At the outer end of a peristaltic pump head, this part holds the rotor's front bearing and ties the head together; a hand may lean on it with 100 N, and reagent drips on it. Seen from the front, with the rotor's axis as datum and depth from the inner face, it takes a 10 x 19 x 5 bearing that starts 3.7 mm deep behind a turning disc of 36 mm, two M4 studs at (−31, −12.5) and (0, −26), and a 4 x 8 latch bar that enters 7 mm at (37, −2.5) and is pinned by an M3 screw from the right, at a depth of 4 mm. A further head may be set on its front, with 4 mm pins at (±18, 0) and a 3 mm pin at (31, −12.5), driven by the shaft's end; the rotor runs at 600 rpm, and 200 plates are needed a year.

Disc and bearing use up 8.85 mm of depth, including 0.15 mm of float, so a 10 mm plate leaves a lip of 1.15 mm in front of the bearing. The lip is bored to 15 mm, which opens the way to the shaft's end.

Acetal resists watery reagents, though not strong acids, and mills cleanly; at this number a mould isn't needed. The bearing seat is bored 0.05 mm under size, so the plastic grips the ring. The disc turns in a 37 mm recess, 0.5 mm clear all round.

Threads cut in acetal would be weak for the studs, so both holes are 5.6 mm bores, 6.5 deep, for M4 heat-set inserts; a 5 mm bore would be 0.6 mm too tight for the usual insert. Both are blind and end 2.7 mm short of the sunk front face: a hole through to the front could take no screw, with the stud behind it, and would let reagent in to the insert. The latch bar has a pocket, and a cross hole from the right edge for its screw.

The front face is sunk by 0.8 mm inside a rim. A boss of 22 mm stays at full height, because the sunk face would leave only 0.35 mm over the bearing.

The pins only place a further head and would let it slide off. Two more M4 inserts in the front hold it, at (±30, 15), in 5.6 mm bores 6.5 deep, each in a 10 mm boss left at full height. The further head's designer is asked for two M4 screws to match, with their heads sunk in its rear plate and 5 to 6 mm of thread in the inserts. Until a head is set there, a stainless M4 x 5 set screw in each insert keeps drips off its thread.

The part in build123d (millimetres):

```python
"""Pump front plate."""

import math
from build123d import *

UP = (0, 0, 1)
DOWN = (0, 0, -1)
RIGHT = (1, 0, 0)
BELOW = (Align.CENTER, Align.CENTER, Align.MAX)
LEAD_IN = 0.5
PLASTIC_GRIP = 0.05
POINT_ANGLE = 118
END_T = 10
END_OUTLINE = [(-41.5, 26, 2), (-41.5, -34, 2), (7.5, -34, 1.5), (7.5, -25, 2), (27.5, -25, 2), (41.5, -9.5, 2), (41.5, 26, 2)]
FACE_OUTLINE = [(-39, 23.5), (-39, -31.5), (5, -31.5), (5, -21), (20.5, -21), (33, -5), (33, 4.5), (39, 4.5), (39, 23.5)]
FACE_RECESS, FACE_R, FACE_DENT, HUB_BOSS, HOLE_BOSS, END_BORE = 0.8, 1.3, (37.5, -3.5, 4, 5), 22, 8, 15  # the dent: x, y, width, height
STACK_HOLES, STACK_DEEP, STACK_PIN, STACK_PIN_D = [(-18, 0), (18, 0)], 3.5, (31, -12.5), 3
HEAD_SCREWS, INSERT_BOSS = [(-30, 15), (30, 15)], 10  # they hold a further head
RODS = [(-31, -12.5), (0, -26)]
INSERT_D = 5.6  # the bore that the usual M4 insert takes
INSERT_L = 6
LATCH_AT, LATCH_T, LATCH_H, LATCH_IN, LATCH_PIN, LATCH_HOLE = (37, -2.5), 4, 8, 7, 4, 3.1
BEARING_OD = 19
BEARING_W = 5
BEARING_FLOAT = 0.15
DISC_ROOM_D = 37
DISC_ROOM = 3.7


def at(point, way=UP, across=None):
    """A place whose z points that way."""
    return Plane(point, x_dir=across, z_dir=way).location


def places(way, level, points):
    """Places on the face that looks that way at that level; a point gives the two other coordinates in order."""
    axis = [abs(v) for v in way].index(1)
    return [at((*p[:axis], level, *p[axis:]), way) for p in points]


def on(way, level, points):
    return Locations(*places(way, level, points))


def bore(d, depth):
    Cylinder(d / 2, depth, align=BELOW, mode=Mode.SUBTRACT)


def lead_in(d, size=LEAD_IN):
    Cone(d / 2, d / 2 + size, size, align=BELOW, mode=Mode.SUBTRACT)


def drilled(d, depth):
    bore(d, depth)
    with Locations((0, 0, -depth)):
        Cone(0, d / 2, d / 2 / math.tan(math.radians(POINT_ANGLE / 2)), align=BELOW, mode=Mode.SUBTRACT)


def outline(points):
    """A polygon; a third number rounds that corner."""
    with BuildSketch() as sketch:
        Polygon(*[p[:2] for p in points], align=None)
        for p in points:
            if len(p) > 2 and p[2]:
                fillet(sketch.vertices().sort_by_distance((*p[:2], 0))[0], p[2])
    return sketch.sketch


def rotor_room():
    """The disc's recess, the bearing's seat and the shaft's bore, in the face that looks at the rotor, which lies at the current place."""
    bore(DISC_ROOM_D, DISC_ROOM)
    bore(END_BORE, END_T)
    with Locations((0, 0, -DISC_ROOM)):
        bore(BEARING_OD - PLASTIC_GRIP, BEARING_W + BEARING_FLOAT)
        lead_in(BEARING_OD - PLASTIC_GRIP)


def latch_pocket(inward):
    with BuildSketch() as pocket:
        with Locations(LATCH_AT):
            SlotCenterToCenter(LATCH_H, LATCH_T + 0.1, rotation=90)
    extrude(pocket.sketch, amount=inward * (LATCH_IN + 0.3), mode=Mode.SUBTRACT)
    with on(RIGHT, END_OUTLINE[-1][0], [(LATCH_AT[1], inward * LATCH_PIN)]):
        drilled(LATCH_HOLE, 12)


with BuildPart() as plate:
    extrude(outline(END_OUTLINE), amount=END_T)
    with BuildSketch(Plane.XY.offset(END_T)):
        add(outline([(*p, FACE_R) for p in FACE_OUTLINE]))
        with Locations(FACE_DENT[:2]):
            RectangleRounded(*FACE_DENT[2:], FACE_R)
        Circle(HUB_BOSS / 2, mode=Mode.SUBTRACT)
        with Locations(*STACK_HOLES):
            Circle(HOLE_BOSS / 2 - 0.5, mode=Mode.SUBTRACT)
        with Locations(*HEAD_SCREWS):
            Circle(INSERT_BOSS / 2, mode=Mode.SUBTRACT)
    extrude(amount=-FACE_RECESS, mode=Mode.SUBTRACT)
    with on(DOWN, 0, [(0, 0)]):
        rotor_room()
    with on(UP, END_T, STACK_HOLES):
        drilled(4, STACK_DEEP)
    with on(DOWN, 0, [STACK_PIN]):
        bore(STACK_PIN_D, END_T)
    with on(DOWN, 0, RODS):
        bore(INSERT_D, INSERT_L + 0.5)  # for M4 heat-set inserts
    with on(UP, END_T, HEAD_SCREWS):
        bore(INSERT_D, INSERT_L + 0.5)  # the same inserts, from the front
    latch_pocket(1)

result = plate.part
```
